A small touch panel sits in a sheet-metal cover in the wall of an air shower. This part holds it there from behind.

- The cover is 1 mm thick, with a cut-out 123 wide and 99 high.
- The touch panel's bezel, 141 x 116, lies on the cover's front. Its body fills the cut-out and ends 33 behind the cover's front face.
- In the body's back are two M4 threads, 8 deep, 45 to the left and right of its middle.
- A plug goes into the back 41 below the middle and must stay free.
- The front must show no screws.
- Load: the panel's weight, 0.36 x 9.81 = 3.5 N, and a pull on its cable. Fingers press the bezel onto the cover, not onto this part.
- Dry air inside the wall, 5 to 40 °C.
- One a machine, so 120 a year.

The touch panel has threads only in its back, so something must bridge from there to the cover. A folded channel does it: two M4 screws hold its back to the body, and its legs stand on the inside of the cover.

The inside depth is 33 - 1 = 32 mm, from the body's back to the cover's rear face. With 1.5 mm sheet, legs that just fill it would be 33.5 high outside; these are 34.

It is 135 wide, so the legs stand 66 to 67.5 from the middle. The cut-out ends at 61.5 and the bezel at 70.5. The cover therefore lies directly between bezel and legs, and the thin sheet is not bent.

The extra 0.5 makes the legs grip it. At 33.5 they would measure 33.5 - 1.5 = 32 inside, exactly the depth, so the back would meet the body just as the legs meet the cover. With a leg folded 0.3 short, the panel would be loose by 0.3. At 34 they measure 32.5 inside, and a leg 0.3 short still stands 0.2 proud of the depth. The screws are tightened until the bezel sits firm, and a small gap may stay between back and body.

Up and down the bracket measures only 60. It ends 30 below the middle, and the plug at 41 stays free.

Galvanised DX51D needs no painting inside the wall. For 120 a year it is laser-cut and folded twice, with 4.5 holes for the screws.

The model, in FreeCAD:

```python
"""Screen bracket. Screwed to the touch panel's back; its legs stand on the inside of the cover."""

import FreeCAD as App
import Part
from FreeCAD import Vector

SHEET, THICK_SHEET = 1, 1.5  # bends have an inside radius of one thickness
SCREEN_CUTOUT = (123, 99)
SCREEN_D = 33
LEG_GRIP = 0.5  # the legs are so much longer than the depth behind the cover, so that the screws pull the bezel tight
SCREEN_SCREWS = [(-45, 0), (45, 0)]
CLEAR = {3: 3.4, 4: 4.5, 5: 5.5, 6: 6.6, 8: 9, 10: 11}


def rod(d, z0, z1, places=((0, 0),)):
    return Part.makeCompound([Part.makeCylinder(d / 2, z1 - z0, Vector(x, y, z0)) for x, y in places])


def holes(d, places, reach=4):
    """Holes that reach so far to both sides of their places."""
    return rod(d, -reach, reach, places)


def block(w, length, z0, z1, radius):
    """A block centred on the z axis, with its two lower edges along y rounded."""
    box = Part.makeBox(w, length, z1 - z0, Vector(-w / 2, -length / 2, z0))
    edges = [e for e in box.Edges
             if abs(e.CenterOfMass.z - z0) < 1e-6 and abs(e.CenterOfMass.y) < 1e-6]
    return box.makeFillet(radius, edges)


def channel(w, h, length, t):
    """A folded channel along y with its back on z = 0."""
    outside = block(w, length, 0, h, 2 * t)
    inside = block(w - 2 * t, length + 2, t, h + 1, t)
    return outside.cut(inside)


piece = channel(SCREEN_CUTOUT[0] + 12, SCREEN_D - SHEET + THICK_SHEET + LEG_GRIP, 60, THICK_SHEET)
piece = piece.cut(holes(CLEAR[4], SCREEN_SCREWS))

result = piece
Part.show(result)
```
